The exhaust of a small vacuum pump leaves a warm aluminium head through a horizontal G1/4 port (ISO 228), and this part, screwed into it by its own thread, must calm the pulses and hold a washable foam pad, 58 mm across and 8 mm thick. A cap with a 63 x 1.5 mm inside thread closes it, presses on the pad's rim and is unscrewed by hand every month; the cap's far end lies 65 mm from the head's face. Air comes in strokes of 39.6 cm³, 111 L/min at most, a hand may push sideways on the cap's end with 100 N, there is room for 45 mm round the port's axis and 90 mm outward, and 20,000 are made a year.

The whole silencer hangs on its G1/4 stem, and that decides the material. At the thread's root a push of 100 N gives 100 N x 65 mm / 105 mm³ = 62 MPa, before the notch effect. PP would yield at about half of that. Glass-filled PA6 has some reserve, still to be tested.

The stem's bore is a compromise: 8 mm passes 111 L/min at 37 m/s, and a wider one would thin the root further. 

The drum, 56 mm across, holds about 45 cm³ ahead of the pad. That is a little more than one stroke, so each pulse can spread before it reaches the foam.

The pad sits on a ledge in a pocket 5.5 mm deep. The cap squeezes its 8 mm rim to that depth, so air cannot pass round it. 

The injection-moulded walls are mostly 2 to 3 mm. Split jaws in the mould form both outside threads, so neither is cut afterwards.

The model, in FreeCAD:

```python
"""Silencer body."""

import math

import FreeCAD as App
import Part
from FreeCAD import Vector

G14 = 13.157
STEM_L = 10
STEM_BORE = 8
NECK_D = 18
DRUM_Z = 16.5
DRUM_R = 28
BAND_END = 48.5
SHELL = 2
BACK_T = 3
PAD_ROOM = 5.5
PAD_D = 58
CAP_THREAD = 63


def turned(points):
    """A solid of revolution: points are (r, z) about Z; a third number rounds that corner, but not the first or last."""
    corners = [Vector(point[0], 0, point[1]) for point in points]
    edges = []
    last = corners[-1]
    for i, point in enumerate(points):
        corner = corners[i]
        if len(point) == 3:
            radius = point[2]
            back = (corners[i - 1] - corner).normalize()
            ahead = (corners[i + 1] - corner).normalize()
            half = back.getAngle(ahead) / 2
            start = corner + back * (radius / math.tan(half))
            middle = corner + (back + ahead).normalize() * (radius / math.sin(half) - radius)
            end = corner + ahead * (radius / math.tan(half))
            edges.append(Part.LineSegment(last, start).toShape())
            edges.append(Part.Arc(start, middle, end).toShape())
            last = end
        else:
            edges.append(Part.LineSegment(last, corner).toShape())
            last = corner
    section = Part.Face(Part.Wire(edges))
    return section.revolve(Vector(0, 0, 0), Vector(0, 0, 1), 360)


PAD_SEAT = BAND_END - SHELL - PAD_ROOM
SKIRT_R, SKIRT_END = CAP_THREAD / 2, BAND_END - SHELL
BODY_ROOM = [(0, -STEM_L), (STEM_BORE / 2, -STEM_L), (STEM_BORE / 2 + 0.2, 1.5), (NECK_D / 2 - 3, SHELL + 2, 1), (NECK_D / 2 - 2.8, DRUM_Z + BACK_T, 2), (DRUM_R - SHELL - 0.5, DRUM_Z + BACK_T, 2),
             (DRUM_R - SHELL, PAD_SEAT), (PAD_D / 2 + 0.3, PAD_SEAT, 0.5), (PAD_D / 2 + 0.4, SKIRT_END), (0, SKIRT_END)]

body = turned([(0, -STEM_L), (G14 / 2 - 0.8, -STEM_L), (G14 / 2, 0.8 - STEM_L), (G14 / 2, 0), (NECK_D / 2 - 0.3, 0),  # G1/4 stem; the cap screws on the skirt
               (NECK_D / 2, DRUM_Z, 1.5), (DRUM_R - 0.5, DRUM_Z, 4), (DRUM_R, PAD_SEAT - SHELL, 0.6), (SKIRT_R, PAD_SEAT - SHELL), (SKIRT_R, SKIRT_END, 0.6), (0, SKIRT_END)])
body = body.cut(turned(BODY_ROOM))

result = body
Part.show(result)
```
